A hand lever on an indexing head draws back a spring plunger. Design the shaft between them; it must also latch the plunger out, without tools. Depths are from the housing face where the shaft enters.
- Housing: 20 mm bore, 58.5 mm deep.
- The plunger crosses at 48.5 mm depth. Its module 1 rack is 8.2 mm wide at the pitch line, which lies 8.5 mm from the shaft's axis. It moves 8 mm and pulls with up to 110 N. When it is drawn, a rack tooth is centred opposite the shaft's axis.
- A fixed screw enters the bore from the side at 16 mm depth. Its 5.5 mm dog ends 8.1 mm from the shaft's axis. Seen from the lever end, the screw is on the right, 135 degrees anticlockwise from the rack.
- With the plunger drawn, pushing the shaft in 5 mm must latch it. Otherwise the shaft turns freely but stays in.
- The lever has an M8 stud 13 mm long and a 10.5 mm shoulder. When latched, it stands 22 mm outside the face, 10 degrees above the screw's direction.
- Oiled by hand; 600 a year.

The rack's pitch line is 8.5 mm from the axis, so at module 1 the shaft carries 17 teeth, cut from the solid. They are 16 mm long, so the rack keeps its full width at the pitch line in mesh while the shaft slides 5 mm. Behind them a 14 mm neck, just below the tooth roots, lets the hob run out.

One screw does both holding jobs. A groove 5.6 mm wide lets the shaft turn but keeps it from coming out. From the groove, a notch of the same width runs 5 mm toward the lever. Pushing the shaft in brings the dog into this notch, and the plunger's spring then presses the notch's side against it with about 110 × 8.5 / 9 = 104 N. That also keeps the shaft from sliding back.

The shaft is turned from C45, which can be hardened just at the teeth and the notch while the lever's thread stays soft. It is ground to 19.96 mm. The lever seats on a 12 mm flat.

The model, in FreeCAD:

```python
"""Index shaft, as it stands when latched.

z runs out of the housing, whose face lies at z = 68: a depth d is at z = 68 - d.
x points from the shaft's axis to the rack; the screw lies at 135 degrees.
"""

import FreeCAD as App
import Part
from FreeCAD import Vector
from math import acos, cos, degrees, pi, radians, sin, tan

PLAY = 0.04
EDGE = 0.5


def polar(r, angle, z=0):
    a = radians(angle)
    return Vector(r * cos(a), r * sin(a), z)


FLANK = 20
BACKLASH = 0.05
PLUNGER_A = -45
RACK_MODULE, RACK_PINION, PINION_Z = 1, 17, (10, 26)
INDEX_D = 20
INDEX_END = 98
LEVER_Z = 90
LEVER_A = 10
LATCH_Z, LEVER_SEAT = 52, (12, 8)
LATCH_W = 5.6
LATCH_LIFT = 5
LATCH_GROOVE = (15.8, LATCH_Z - LATCH_LIFT - LATCH_W / 2, LATCH_Z - LATCH_LIFT + LATCH_W / 2)
RACK_PINION_D, HOB_NECK = RACK_MODULE * (RACK_PINION + 2), (14, PINION_Z[1], PINION_Z[1] + 12)
PINION_R, SHAFT_R = RACK_PINION_D / 2, (INDEX_D - PLAY) / 2
INDEX_SHAFT = [
    (0, PINION_Z[0]),
    (PINION_R - EDGE, PINION_Z[0]),
    (PINION_R, PINION_Z[0] + EDGE),
    (PINION_R, HOB_NECK[1]),
    (HOB_NECK[0] / 2, HOB_NECK[1]),
    (HOB_NECK[0] / 2, HOB_NECK[2]),
    (SHAFT_R, HOB_NECK[2]),
    (SHAFT_R, LATCH_GROOVE[1]),
    (LATCH_GROOVE[0] / 2, LATCH_GROOVE[1]),
    (LATCH_GROOVE[0] / 2, LATCH_GROOVE[2]),
    (SHAFT_R, LATCH_GROOVE[2]),
    (SHAFT_R, INDEX_END - EDGE),
    (SHAFT_R - EDGE, INDEX_END),
    (0, INDEX_END),
]


def turned(outline):
    points = [Vector(r, 0, z) for r, z in outline]
    half = Part.Face(Part.makePolygon(points + points[:1]))
    return half.revolve(Vector(0, 0, 0), Vector(0, 0, 1), 360)


def slot(x, z0, z1, width, depth):
    """A slot along z, cut outward from x."""
    w = width / 2
    a, b = Vector(x, -w, z0), Vector(x, -w, z1)
    c, d = Vector(x, w, z1), Vector(x, w, z0)
    wire = Part.Wire([
        Part.LineSegment(a, b).toShape(),
        Part.Arc(b, Vector(x, 0, z1 + w), c).toShape(),
        Part.LineSegment(c, d).toShape(),
        Part.Arc(d, Vector(x, 0, z0 - w), a).toShape(),
    ])
    return Part.Face(wire).extrude(Vector(depth, 0, 0))


def tooth_gap(module, teeth, flank, tip, root, play):
    """One involute gap, on the x axis."""
    r = module * teeth / 2
    base = r * cos(radians(flank))
    involute = lambda at: tan(acos(base / at)) - acos(base / at)
    low, high = max(base, r - root + 0.15 * module), r + tip + 0.1
    side = [polar(at, degrees((pi * module / 2 + play) / 2 / r + involute(at) - involute(r))) for at in (low, (low + high) / 2, high)]
    other = [Vector(p.x, -p.y, 0) for p in side]
    peak = Vector(high + module, 0, 0)
    return Part.Face(Part.Wire([
        Part.Arc(*side).toShape(),
        Part.LineSegment(side[2], peak).toShape(),
        Part.LineSegment(peak, other[2]).toShape(),
        Part.Arc(*other[::-1]).toShape(),
        Part.Arc(other[0], Vector(r - root, 0, 0), side[0]).toShape(),
    ]))


part = turned(INDEX_SHAFT)

notch = slot(LATCH_GROOVE[0] / 2, LATCH_Z - LATCH_LIFT, LATCH_Z, LATCH_W, INDEX_D / 2)
part = part.cut(notch.rotated(Vector(0, 0, 0), Vector(0, 0, 1), 90 - PLUNGER_A))

gap = tooth_gap(RACK_MODULE, RACK_PINION, FLANK, RACK_MODULE, 1.25 * RACK_MODULE, BACKLASH)
gap = gap.extrude(Vector(0, 0, PINION_Z[1]))
part = part.cut([gap.rotated(Vector(0, 0, 0), Vector(0, 0, 1), i * 360 / RACK_PINION) for i in range(RACK_PINION)])

lever_angle = LEVER_A - PLUNGER_A + 90
lever_dir = polar(1, lever_angle)
part = part.cut(Part.makeCylinder(LEVER_SEAT[0] / 2, 5, polar(LEVER_SEAT[1], lever_angle, LEVER_Z), lever_dir))
part = part.cut(Part.makeCylinder(8 / 2, INDEX_D, polar(LEVER_SEAT[1] - INDEX_D, lever_angle, LEVER_Z), lever_dir))

result = part.removeSplitter()
Part.show(result)
```
